Between a motor pinion and the larger gear on a lead screw, a pipe robot needs an intermediate gear to bridge the distance. Its fixed stainless stud is 3.96 mm across, and a shoulder and an E-clip, 4.2 mm apart, keep the gear on it. The pinion's shaft stands 15 mm from the stud and the lead screw 18 mm on the opposite side. Both mating gears are stainless steel, module 0.5, 20° pressure angle, 4 mm wide, with 30 and 42 teeth. The teeth pass up to 22 N, so that the stud feels 44 N, at no more than 170 rpm and only for seconds at a time. Lubrication is grease put on at assembly. Production is six a year.

The centre distances leave a pitch diameter of 15 mm: 15 − 7.5 on one side and 18 − 10.5 on the other both give a radius of 7.5 mm. At module 0.5 that is 30 teeth, 16 mm over the tips.

Brass C360 runs on the stainless stud and against the steel gears without galling, so the gear is its own bearing and needs no bush. Over a 4 × 4 mm bore, 44 N is under 3 MPa, at a sliding speed of 0.04 m/s. The 4 mm face matches its neighbours, and 22 N bends the teeth with roughly 30 MPa.

It carries no torque to its shaft, so there is no hub and no set screw. The blank is turned and hobbed, and one end of the bore has a 0.3 mm chamfer to start it on the stud.

The model, in CadQuery:

```python
"""Idler."""

from math import acos, cos, pi, radians, sin, tan
import cadquery as cq

EDGE = 0.3  # lead-in of the bore
JOURNAL = 4
MODULE, BACKLASH = 0.5, 0.05
PINION_TEETH = 30
GEAR_W = 4


def tooth_form(teeth):
    """The radii of an involute tooth's root, of the foot of its flank and of its tip, and half its angle at a radius."""
    pitch = MODULE * teeth / 2
    base, root = pitch * cos(radians(20)), pitch - 1.25 * MODULE
    low = max(base, root + 0.1 * MODULE)
    involute = lambda r: tan(acos(base / r)) - acos(base / r)
    half = lambda r: (pi * MODULE / 2 - BACKLASH) / (2 * pitch) + involute(pitch) - involute(max(r, low))
    return root, low, pitch + MODULE, half


def gear_outline(teeth):
    """Involute teeth of 20 degrees, one of them on +X."""
    root, low, tip, half = tooth_form(teeth)
    at = lambda r, a: (r * cos(a), r * sin(a))
    step = 2 * pi / teeth
    mid = (low + tip) / 2
    outline = cq.Workplane("XY").moveTo(*at(root, -half(low)))
    for k in range(teeth):
        a = k * step
        outline = (
            outline.lineTo(*at(low, a - half(low)))
            .threePointArc(at(mid, a - half(mid)), at(tip, a - half(tip)))
            .lineTo(*at(tip, a + half(tip)))
            .threePointArc(at(mid, a + half(mid)), at(low, a + half(low)))
            .lineTo(*at(root, a + half(low)))
            .lineTo(*at(root, a + step - half(low)))
        )
    return outline.close()


teeth = PINION_TEETH
bore = JOURNAL

gear = (
    gear_outline(teeth)
    .extrude(GEAR_W / 2, both=True)
    .faces(">Z")
    .workplane(origin=(0, 0, 0))
    .hole(bore)
)

# The chamfer at the lower mouth of the bore
mouth = cq.selectors.BoxSelector((-bore, -bore, -GEAR_W), (bore, bore, 0), boundingbox=True)
result = gear.edges(mouth).chamfer(EDGE)
```
